A flat insulating sheet lies over a circuit breaker's arc chutes; this piece covers the sheet's middle and carries the electronics of an undervoltage delay, 2,000 times a year. Measured in mm from the middle of its front edge on the sheet (x across, y back, z up), two 4.2 mm tapping screws come up through the sheet at x ±106, y 98 and reach 13 mm in; side pieces meet it at x ±172, and share with it a window from x 155 to 186, y 8 to 55, on each side; board and transformer take six 2.9 mm tapping screws at x -77, -48 and 14, y 23 and 71, on seats at z 13; a steel box over them has its foot at z 20, with 4.2 mm screws at x -82 and 4, y 102. Wiring passes at z 65, a steel deck begins at y 154, and the piece must not feed a flame.

The piece needs screw seats at several heights and must not burn on, so I mould it in flame-retardant polycarbonate with 3 mm walls. Everything draws upward, and the hollows open downward, so one plain pull of the mould frees it.

A pad 20 mm high runs across the rear; its end walls thin to 2.2 mm near the top. It gives the box's foot its seat, and it leaves room for 9 mm bosses beneath: the screws from below get 17 mm of hole for their 13 mm, and the holes from above end 3 mm short of the sheet. Board and transformer stand on six pillars 10 mm high on the 3 mm deck, whose holes also end at the deck.

Behind the pad a hollow band rises to 60 mm, under the wiring, and ends at 147 mm, short of the steel deck. Its outer ends sweep down to low steps. Each side stops 0.2 mm inside its seam, and half of each shared window is left open there. Most walls have draft and rounded roots, but the deck's 3 mm edge and the windows are drawn straight, and the low steps meet deck and pad in sharp corners, where polycarbonate cracks first. Before the mould is cut, the straight edges need 1° of draft and those corners a 1 mm radius.

The model, in CadQuery:

```python
"""Hood. The middle of its front edge on the sheet lies at (0, 100, 400)."""

import cadquery as cq


def both(half):
    return (-half, half)


def grown(span, by):
    return (span[0] - by, span[1] + by)


SIDES = (-1, 1)
DRAFT = 1
SMC_DRAFT = 0.6
CORNER_R = 1
ROOT_R = 0.5
PILOT = {2.9: 2.3, 4.2: 3.3}  # for tapping screws
HOOD_Z, HOOD_T, HOOD_SEAM = 400, 3, 172
DECK_Z, PAD_Z, BAND_Z = HOOD_Z + HOOD_T, 420, 460
HOOD_FRONT, BAND_Y = 100, (219, 247)
TERRACE_Y = 168
TERRACE_Z = 411
COVE_R = 30
HOOD_WINDOW_X, HOOD_WINDOW_Y = (155, 186), (108, 155)
HOOD_SCREWS = [(s * 106, 198) for s in SIDES]
BOX_SCREWS = [(-82, 202), (4, 202)]
DELAY_BOARD_Z = 413
TRANSFORMER = (-77, 147)
DELAY_SCREWS = [(x, TRANSFORMER[1] + s * 24) for x in (-48, 14, TRANSFORMER[0]) for s in SIDES]


def pad(span, u, v, draft=0, r=0):
    """A rectangle between the spans u and v, extruded over a span in z; with draft it narrows on the way."""
    sketch = cq.Sketch().rect(u[1] - u[0], v[1] - v[0])
    if r:
        sketch = sketch.vertices().fillet(r)
    return (
        cq.Workplane("XY", origin=(sum(u) / 2, sum(v) / 2, span[0]))
        .placeSketch(sketch)
        .extrude(span[1] - span[0], taper=draft)
    )


def hollow(span, u, v, draft, r, floor_r):
    """A moulded pocket, rounded where its walls meet its floor."""
    return pad(span, u, v, draft, r).faces(">Z").edges().fillet(floor_r)


def discs(span, d, centres, draft):
    return (
        cq.Workplane("XY", origin=(0, 0, span[0]))
        .pushPoints(centres)
        .circle(d / 2)
        .extrude(span[1] - span[0], taper=draft)
    )


def cored(span, d, centres):
    """Moulded holes: tapered, with their size half way down."""
    return discs(span, d + 0.01 * abs(span[1] - span[0]), centres, SMC_DRAFT)


def within(u, v, z):
    """Selects the edges centred between the spans u and v at the height z."""
    return cq.selectors.BoxSelector((u[0], v[0], z - 0.1), (u[1], v[1], z + 0.1))


def terrace(wide, inset=0):
    """The step at each side of the hood, which sweeps up into the band; inset by a wall, the hollow under it."""
    top, corner = TERRACE_Z - inset, BAND_Y[0] + 6 + inset
    cove = COVE_R + inset
    above = (
        cq.Workplane("YZ", origin=(wide[0] - 1, 0, 0))
        .moveTo(HOOD_FRONT, top)
        .lineTo(corner - cove, top)
        .tangentArcPoint((corner, top + cove), relative=False)
        .lineTo(corner, BAND_Z)
        .lineTo(HOOD_FRONT, BAND_Z)
        .close()
        .extrude(wide[1] - wide[0] + 2)
    )
    step = pad(
        (DECK_Z - inset, PAD_Z + 5),
        grown(wide, -inset),
        (TERRACE_Y + inset, BAND_Y[0] + (0 if inset else 1)),
        0.8,
    ).cut(above)
    if inset:
        step = step.edges("not <Z").fillet(CORNER_R)
    return step


half = HOOD_SEAM - 0.2

# deck with its raised pad
hood = (
    pad((HOOD_Z, DECK_Z), both(half), (HOOD_FRONT, BAND_Y[1]))
    .union(pad((DECK_Z, PAD_Z), both(152), (182, BAND_Y[0] + 6), 5, 4))
    .edges(within(both(153), (181, BAND_Y[0] + 7), DECK_Z))
    .fillet(CORNER_R)
    .faces(">Z")
    .edges()
    .fillet(1.5)
)

# band along the rear
hood = (
    hood.union(pad((DECK_Z, BAND_Z), both(half), BAND_Y, SMC_DRAFT))
    .edges(cq.selectors.NearestToPointSelector((0, BAND_Y[0], PAD_Z)))
    .fillet(0.8)
)

for wide in ((-half, -149.5), (149.5, half)):
    hood = hood.union(terrace(wide)).cut(terrace(wide, HOOD_T))

# hollows under the band and the pad
hood = hood.cut(
    hollow((HOOD_Z, BAND_Z - HOOD_T), both(half - HOOD_T), grown(BAND_Y, -HOOD_T), DRAFT, 1.9, 0.8)
).cut(
    hollow((HOOD_Z, PAD_Z - HOOD_T), both(149.5), (185, BAND_Y[0] + 0.5), 3, 1.8, 0.8)
)

# windows
for s in SIDES:
    hood = hood.cut(pad((HOOD_Z, DECK_Z), sorted(s * x for x in HOOD_WINDOW_X), HOOD_WINDOW_Y, r=4))

# screw bosses under the pad
hood = (
    hood.union(discs((PAD_Z - HOOD_T, HOOD_Z), 9, HOOD_SCREWS + BOX_SCREWS, DRAFT))
    .edges(within(both(110), (190, 210), PAD_Z - HOOD_T))
    .fillet(ROOT_R)
    .cut(cored((HOOD_Z, PAD_Z - HOOD_T), PILOT[4.2], HOOD_SCREWS))
    .cut(cored((PAD_Z, PAD_Z - 17), PILOT[4.2], BOX_SCREWS))
)

# screw bosses on the deck
hood = (
    hood.union(discs((DECK_Z, DELAY_BOARD_Z), 6.6, DELAY_SCREWS, DRAFT))
    .edges(within((-80, 20), (120, 175), DECK_Z))
    .fillet(ROOT_R)
    .cut(cored((DELAY_BOARD_Z, DECK_Z), PILOT[2.9], DELAY_SCREWS))
)

result = hood
```
